This part closes the front of a DIN rail energy meter. The display and five lamps are read through it, and it keeps a loose printed nameplate in place. We need 50,000 a year, pushed in by hand.

Measure from the centre of the case's recess floor, x across and y up.

- Recess: 120.8 x 40 mm, 2.5 mm deep, corner radius 0.4 mm. Nothing may stand above its rim.
- Nameplate: 0.3 mm thick, on the floor, notched 5.8 mm wide at each slot, in to y = ±18.55.
- Slots: six, 5.6 x 2 mm, at x = 0 and ±52, y = ±19. Beyond each slot's outer edge, a ledge faces backwards 5.5 mm behind the floor.
- Room behind: 10 mm deep, between y = ±17.5 and ±20.7.

The cabinet reaches 55 °C. The closed case must pass 4 kV, and this part must not be prised out unnoticed.

The part must be clear and stay in once pushed home. I mould it in polycarbonate; acrylic legs could crack when they bend.

The plate is 120.4 x 39.7 x 1.5 mm. Its face lies 0.7 mm below the rim, off the bench. The gap round it, about 0.2 mm when it is centred, gives a blade little entry.

Six legs, 5 mm wide and 1.1 mm thick, bend in 0.55 mm so that their barbs pass the slots. Over 6 mm that strains the root by 1.5 x 1.1 x 0.55 / 6² = 2.5%, acceptable once. The barbs then sit 0.5 mm under the ledges with 0.2 mm of play. Square catch faces keep a straight pull from camming them out.

Nothing of the plate overhangs the barbs, so the mould needs no slides.

The nameplate needs deeper notches. The recess walls bend the legs before they reach it, and the tips, 2 mm beyond the catch faces, swing in 0.55 x (1 + 1.5 x 2 / 6) = 0.83 mm, to y = ±18.03: 0.5 mm past the notches' edges. No bevel cures that, for leg and barb together are 1.7 mm thick, and the notches leave them 1.45 mm. I therefore ask the nameplate's designer to take the notches in to y = ±17.7, which clears the tips by 0.3 mm; with notches to ±18.55 they land on the nameplate.

Square tips would clear the slots' inner edges by less than 0.05 mm, so a 0.3 mm bevel leads them in. The fitting is to be tested, as are prising and 4 kV.

CAD program (FreeCAD, mm):

```python
"""Window. The recess floor lies at z = PANEL_Z, and z grows towards the front."""

import math

import FreeCAD as App
import Part
from FreeCAD import Vector

DRAFT = 0.5
PANEL_Z = 69.5
RECESS_W, RECESS_H = 120.8, 40
PLATE_T = 0.3
PLATE_R = 0.5
WINDOW_T = 1.5
WINDOW_W, WINDOW_H = RECESS_W - 0.4, RECESS_H - 0.3
LEG_W, LEG_T, LEG_X = 5, 1.1, (-52, 0, 52)
CATCH_Z, BARB = 63.8, 0.7
TIP_BEVEL = 0.3  # leads the bent legs into their slots


def plan(z, w, h, r):
    """Outline of a rectangle w x h with corners of radius r, at height z."""
    cx, cy = w / 2 - r, h / 2 - r
    corners = [(cx, cy), (-cx, cy), (-cx, -cy), (cx, -cy)]
    arcs = [Part.makeCircle(r, Vector(px, py, z), Vector(0, 0, 1), 90 * i, 90 * (i + 1))
            for i, (px, py) in enumerate(corners)]
    edges = []
    for arc, following in zip(arcs, arcs[1:] + arcs[:1]):
        edges += [arc, Part.makeLine(arc.Vertexes[-1].Point, following.Vertexes[0].Point)]
    return Part.Wire(edges)


def boss(z0, z1, w, h, r):
    """Solid on a plan from z0 to z1, narrowing by its draft on the way."""
    inset = abs(z1 - z0) * math.tan(math.radians(DRAFT))
    return Part.makeLoft([plan(z0, w, h, r), plan(z1, w - 2 * inset, h - 2 * inset, r - inset)], True, True)


def across(points, length):
    """Extrudes a (y, z) profile along x, centred on x = 0."""
    corners = [Vector(-length / 2, py, pz) for py, pz in points]
    return Part.Face(Part.makePolygon(corners + corners[:1])).extrude(Vector(length, 0, 0))


back, y, tip = PANEL_Z + PLATE_T, WINDOW_H / 2, CATCH_Z - 2
leg = [(y - LEG_T, back), (y - 1, tip + TIP_BEVEL), (y - 1 + TIP_BEVEL, tip), (y - 0.2, tip), (y + BARB, CATCH_Z - 0.5), (y + BARB, CATCH_Z), (y + 0.06, CATCH_Z), (y, back)]

# The leg's sides narrow towards its tip
wide = LEG_W / 2
narrow = wide - (back - tip) * math.tan(math.radians(DRAFT))
sides = [Vector(px, y - wide, pz) for px, pz in
         [(-wide, back), (-narrow, tip), (narrow, tip), (wide, back)]]
taper = Part.Face(Part.makePolygon(sides + sides[:1])).extrude(Vector(0, LEG_W, 0))
upper = across(leg, LEG_W + 2).common(taper)
lower = upper.mirror(Vector(0, 0, 0), Vector(0, 1, 0))
legs = [row.translated(Vector(x, 0, 0)) for row in (upper, lower) for x in LEG_X]

plate = boss(back, back + WINDOW_T, WINDOW_W, WINDOW_H, PLATE_R)
window = plate.multiFuse(legs).removeSplitter()

result = window
Part.show(result)
```
